A spray head hangs under each arm of our drone, and your part is what it hangs from.

Measure downward from the stalk's upper end. A rubber mount holds the top 20 mm in a round bore of 20 mm. The head's plastic cap takes the last 10 mm, from 96 to 106 mm, in a seat of 20.1 mm; both ends are bonded. A 5 mm hose and a 2.5 mm lead run down inside. At the bottom the hose's valve, 9 mm across, stands about 3 mm up into the stalk.

Somebody will grab the head when lifting the drone: allow 100 N sideways at its lowest point, 168 mm below the rubber mount. Pesticide mist covers everything. We need six a drone, 18,000 a year.

Two round seats and a hose inside call for a plain tube, so it is cut from stock, 20 mm across and 106 mm long, with no holes or threads to make.

A wall of 1.5 mm leaves a 17 mm bore. The hose and lead lie in it side by side, and the valve's 9 mm clears it all round. At the edge of the rubber mount the sideways pull gives 100 N x 168 mm = 16.8 N m. The section modulus is 375 mm³, so the stress is 45 MPa. 6061-T6 yields near 276, so the rubber gives way long before the stalk bends.

Aluminium keeps the hanging weight low, and anodising protects it from the chemicals. After sawing, the pieces are tumbled, because a sharp edge would cut the hose or scrape the adhesive off the rubber during fitting.

CAD program (FreeCAD, mm):

```python
"""Nozzle stalk, drawn lying along x with the origin at the middle of its length; its upper end is at x = -53."""

import FreeCAD as App
import Part
from FreeCAD import Vector

STALK_D, STALK_WALL, STALK_ZS = 20, 1.5, (-150, -44)
ALONG_X = Vector(1, 0, 0)

STALK_L = STALK_ZS[1] - STALK_ZS[0]
d = STALK_D
wall = STALK_WALL
length = STALK_L

start = Vector(-length / 2, 0, 0)
tube = Part.makeCylinder(d / 2, length, start, ALONG_X)
bore = Part.makeCylinder(d / 2 - wall, length, start, ALONG_X)

result = tube.cut(bore)
Part.show(result)
```
